This is the tread of a robot's drive wheel. The robot steers by turning its two drive wheels at different speeds, often on the spot, on smooth indoor floors.

- Rolling diameter: 140 mm.
- It sits on an aluminium rim 128 mm in diameter and 42 mm wide, with two grooves 4 mm wide and 1.2 mm deep, centred 11 mm either side of the rim's middle.
- It must never creep round or off the rim.
- Load: 220 N steady, 350 N on a door sill; 129 N of drive or braking force; up to 210 N sideways.
- Speed: 109 rpm.
- The floor may be damp from mopping.
- Needed: 1,200 a year.

Grip on smooth floors and a lasting hold on the rim are what count, so I choose natural rubber, cured directly onto the primed metal. The bond covers π x 128 x 42 = 16,900 mm², but the forces pass into the rim mostly under the contact patch. With a patch about 20 mm across, or 314 mm², 129 N of drive loads the bond there with about 0.4 MPa; together with the 210 N sideways push it is 246 N, or about 0.8 MPa. A sound bond of natural rubber to metal holds several MPa. The rubber also fills the rim's two grooves, which key it against the 210 N sideways push.

The tread is 6 mm thick in the middle. Its face is crowned by 3 mm toward the edges, and the shoulders are rounded to 3.5 mm. The wheel therefore stands on the middle of its tread: the patch stays narrow when the robot turns on the spot, and a slight lean doesn't put the load on an edge.

The crown suits the mould as well. The two halves part at the largest diameter, and the tread falls away from there to both sides, so it releases without any added draft.

The part in FreeCAD (millimetres):

```python
"""Tyre. Vulcanised onto the blasted and primed rim, and keyed into its grooves."""

import math

import FreeCAD as App
import Part
from FreeCAD import Vector

WHEEL_R = 70
WHEEL_W = 42
TYRE_CROWN = 3
TYRE_SHOULDER = 3.5
RIM_D = 128
RIM_GROOVE_Z, RIM_GROOVE_W, RIM_GROOVE_DEPTH = (-11, 11), 4, 1.2  # the tyre is keyed into these


def ring(outside, bore, high):
    return Part.makeCylinder(outside / 2, high).cut(Part.makeCylinder(bore / 2, high))


def rim_grooves():
    return [
        ring(RIM_D + 1, RIM_D - 2 * RIM_GROOVE_DEPTH, RIM_GROOVE_W).translated(Vector(0, 0, z - RIM_GROOVE_W / 2))
        for z in RIM_GROOVE_Z
    ]


half = WHEEL_W / 2

# The crown is an arc about a point on the X axis; the shoulders are tangent to it and to the sides
crown_r = (half**2 + TYRE_CROWN**2) / (2 * TYRE_CROWN)
crown_x = WHEEL_R - crown_r
shoulder_z = half - TYRE_SHOULDER
angle = math.asin(shoulder_z / (crown_r - TYRE_SHOULDER))
shoulder_x = crown_x + (crown_r - TYRE_SHOULDER) * math.cos(angle)
middle = (angle + math.pi / 2) / 2

crown_end_x = crown_x + crown_r * math.cos(angle)
crown_end_z = crown_r * math.sin(angle)
shoulder_mid_x = shoulder_x + TYRE_SHOULDER * math.cos(middle)
shoulder_mid_z = shoulder_z + TYRE_SHOULDER * math.sin(middle)

crown_low = Vector(crown_end_x, 0, -crown_end_z)
crown_high = Vector(crown_end_x, 0, crown_end_z)
side_high = Vector(shoulder_x, 0, half)
side_low = Vector(shoulder_x, 0, -half)
bore_high = Vector(RIM_D / 2, 0, half)
bore_low = Vector(RIM_D / 2, 0, -half)

section = Part.Wire([
    Part.Arc(crown_low, Vector(WHEEL_R, 0, 0), crown_high).toShape(),
    Part.Arc(crown_high, Vector(shoulder_mid_x, 0, shoulder_mid_z), side_high).toShape(),
    Part.LineSegment(side_high, bore_high).toShape(),
    Part.LineSegment(bore_high, bore_low).toShape(),
    Part.LineSegment(bore_low, side_low).toShape(),
    Part.Arc(side_low, Vector(shoulder_mid_x, 0, -shoulder_mid_z), crown_low).toShape(),
])
tyre = Part.Face(section).revolve(Vector(0, 0, 0), Vector(0, 0, 1), 360)
tyre = tyre.multiFuse(rim_grooves()).removeSplitter()

result = tyre
Part.show(result)
```
